- Holds a soft lithium pouch cell inside a toy drone that gets dropped. One pad lies under the cell, on a plastic bed that is flat in the middle and rises by up to 0.4 mm under the pad's corners; an identical one lies over it, under a circuit board.
- Cell: 3.6 g. Its flat, full-thickness face is 11 mm wide and about 15 mm long; beyond that come rounded edges and a thinner taped end.
- Gap to fill on each side of the cell: 1.5 mm, but down to 1.1 mm at the lower pad's corners.
- The pouch swells with age, and must be able to take up a few tenths of a millimetre on each side.
- Shock: allow 100 g in any direction, so 3.5 N.
- No other fastening holds the cell.
- Dry rooms, 10 to 35 °C.
- Number needed: 400,000 a year.

A hard mount would press on a swelling pouch, and a loose one would let it hammer. Foam with adhesive on both faces does the holding and the giving, and a steel-rule die cuts it cheaply in these numbers.

The pad is 10 × 12 mm, so it stays on the cell's flat face and clear of the rounded edges and taped end. Two pads share the sideways shock: 3.5 N over 240 mm² is about 0.015 MPa on the adhesive, a light load.

Free thickness is 2 mm. In the 1.5 mm gap it is squeezed by a quarter, which keeps both faces in contact, and it can squeeze further as the cell grows. At the lower pad's corners, where the bed rises, it is squeezed by up to 45%. The corners have a 1 mm radius. One plain shape serves above and below, so the two pads can't be swapped by mistake. They can be turned, though: the 12 mm side must lie along the cell, since across it the pad would overhang the 11 mm flat face by 0.5 mm at each edge.

CAD program (FreeCAD, mm):

```python
"""Cell pad."""

import FreeCAD as App
import Part
from FreeCAD import Vector

CELL_PAD = (10, 12, 2)
FOAM_CORNER_R = 1


def foam(width, length, thick):
    pad = Part.makeBox(width, length, thick, Vector(-width / 2, -length / 2, 0))
    corners = [
        e for e in pad.Edges
        if abs(e.Vertexes[0].Point.z - e.Vertexes[-1].Point.z) > thick / 2
    ]
    return pad.makeFillet(FOAM_CORNER_R, corners)


result = foam(*CELL_PAD)
Part.show(result)
```
